Each tail boom of our unmanned aircraft plugs into a socket on the wing, and comes out again after every flying day. You design the boom's end fitting, 300 a year.

The datum is the socket's mouth, on the boom's axis. Ahead of it the nylon socket is 20.2 mm in bore and 70 deep. Behind it the boom has a bonded lining with a bore of 22.7 mm, from 1 to 60 mm back.

An electrical plug, 12 mm across and 16 long, sits in the front end, and its 3 mm loom runs back into the boom. An M4 thumb screw comes up from below, 46 mm ahead of the mouth, and locks the boom. Its tip stops 6 mm from the axis.

The tail loads each boom with up to 50 N, 750 mm behind the mouth. Dust and rain are usual.

The moment at the mouth is 50 x 0.75 = 37.5 N m. The front half is a 20 mm spigot, 70 mm long, with 0.2 mm of play. Over that length the peak pressure on the nylon is about 6 x 37,500 / (20 x 70²) = 2.3 MPa.

The rear half is 22.5 mm across, to fill the lining with a 0.1 mm glue line. It is bored out to 18 mm to save weight. Its 660 mm³ see 57 MPa, the solid-walled front 48. Softer aluminium would carry that too, but 7075-T6 is harder and scores less in a joint that is slid so often. Bare, it would pit in the rain, so it is anodised.

All of it is round, so it is turned. A 12.1 mm bore, 16 deep, takes the plug, and a 7 mm bore passes the loom.

The lock screw's thread goes through one wall, 6.5 mm thick. The screw fills 4 mm of it and stops short of the loom. A 1 mm chamfer leads the spigot in.

The part in build123d (millimetres):

```python
"""Boom ferrule. From the socket's mouth, z points forward along the boom's axis, and y down."""

from build123d import *

CUT = Mode.SUBTRACT
BOOM_START = -1
FERRULE_D, FERRULE, BOOM_LOCK = 20, (-60, 70), (46, -26)


def rod(a, b, d, mode=Mode.ADD):
    """A cylinder from point a to point b."""
    way = Vector(b) - Vector(a)
    add(Solid.make_cylinder(d / 2, way.length, Plane(Vector(a), z_dir=way)), mode=mode)


def bore(a, b, d):
    rod(a, b, d, CUT)


def outline(corners):
    """A face through corners (u, v) or (u, v, radius); one corner alone is a circle (u, v, diameter)."""
    if len(corners) == 1:
        return Face(Wire.make_circle(corners[0][2] / 2, Plane((*corners[0][:2], 0))))
    face = Face(Wire.make_polygon([(c[0], c[1], 0) for c in corners]))
    for c in corners:
        if len(c) > 2 and c[2]:
            face = face.fillet_2d(c[2], [face.vertices().sort_by_distance((c[0], c[1], 0))[0]])
    return face


def turned(profile, at=Location(), mode=Mode.ADD):
    """A profile (radius, z) revolved about z."""
    add(Solid.revolve(Plane.XZ * outline(profile), 360, Axis.Z).moved(at), mode=mode)


SPIGOT_R, SPIGOT_BORE = 11.25, (18, -12)  # the ferrule's rear half; diameter and floor of its bore
BOOM_FERRULE = [(SPIGOT_BORE[0] / 2, FERRULE[0]), (SPIGOT_R, FERRULE[0]), (SPIGOT_R, BOOM_START), (FERRULE_D / 2, BOOM_START), (FERRULE_D / 2, FERRULE[1] - 1), (FERRULE_D / 2 - 1, FERRULE[1]),
                (6.05, FERRULE[1]), (6.05, FERRULE[1] - 16), (3.5, FERRULE[1] - 16), (3.5, SPIGOT_BORE[1]), (SPIGOT_BORE[0] / 2, SPIGOT_BORE[1])]

with BuildPart() as part:
    turned(BOOM_FERRULE)
    bore((0, 0, BOOM_LOCK[0]), (0, 11, BOOM_LOCK[0]), 4)

result = part.part
```
